Between the coils and the iron of a 24 V stator lies this thin lining, nine to a motor and 90,000 a year. The slot is 21 mm long and narrowed to 1.8 mm towards the bore by tooth shoes; its flanks run along the 3 mm wide teeth from 10.4 to 14.4 mm out from the motor's axis, its floor has two halves, each square to its tooth, that meet in the middle at 15.3 mm, and its corners have a 0.4 mm radius. At each end a 1 mm thick insulator with the same slot shape follows; the winding reaches 155 °C, and every tenth of a millimetre is taken from the copper.

At 24 V the danger is a sharp sheet edge rubbing through the enamel, not the voltage itself. A single layer of 0.2 mm aramid paper, a card that stands 155 °C, is enough and costs the coil little room.

The liner is 22.2 mm long. It reaches 0.6 mm past the stack at each end and so overlaps the insulators inside their 1 mm plates, with no bare edge at the joint.

It covers both flanks and the whole floor, and follows the floor's shallow peak so that it lies flat behind the wire. Its free edges stop 0.4 mm short of the tooth shoes, clear of the rounded corner there.

A steel-rule die cuts the blank from the roll, and a hot form folds it. The coils then trap it, so it needs no glue.

CAD program (CadQuery, mm):

```python
"""Slot liner."""

from math import cos, radians, sin
import cadquery as cq

TEETH, SHEETS, SHEET_T = 9, 60, 0.35
TOOTH_PITCH = 360 / TEETH
STACK_L = SHEETS * SHEET_T
TOOTH_W = 3
SHOE_BACK = 10.4
SLOT_FLOOR = 14.4
SLOT_R = 0.4
LINER_T, LINER_CUFF, LINER_R = 0.2, 0.6, 0.3


def slot_corners(inset=0):
    """For a slot that lies along x: where a tooth's flank meets the shoe and the floor, and the floor's apex; or a line inset from them.
    Each half of the floor is square to its tooth, and backs that coil's layers."""
    half = radians(TOOTH_PITCH / 2)
    flank = lambda r, w=TOOTH_W / 2 + inset: (r * cos(half) + w * sin(half), r * sin(half) - w * cos(half))
    return flank(SHOE_BACK), flank(SLOT_FLOOR - inset), ((SLOT_FLOOR - inset) / cos(half), 0)


def both_sides(side):
    """An outline from its half above x, which ends on that axis."""
    return [(x, -y) for x, y in side[:-1]] + side[::-1]


def make_slot_liner():
    outer, inner = slot_corners(), slot_corners(LINER_T)
    lip = cq.Vector(outer[1]) - cq.Vector(outer[0])
    start = lambda corner: (cq.Vector(corner) + lip.normalized() * SLOT_R).toTuple()[:2]
    section = both_sides([start(outer[0]), *outer[1:]]) + both_sides([start(inner[0]), *inner[1:]])[::-1]
    liner = cq.Workplane("XY").polyline(section).close().extrude(STACK_L / 2 + LINER_CUFF, both=True)
    for line, radius in ((outer, LINER_R + LINER_T), (inner, LINER_R)):
        corners = [
            liner.edges("|Z").edges(cq.selectors.NearestToPointSelector((x, y, 0))).val()
            for x, y in both_sides(list(line[1:]))
        ]
        liner = liner.newObject(corners).fillet(radius)
    return liner


result = make_slot_liner()
```
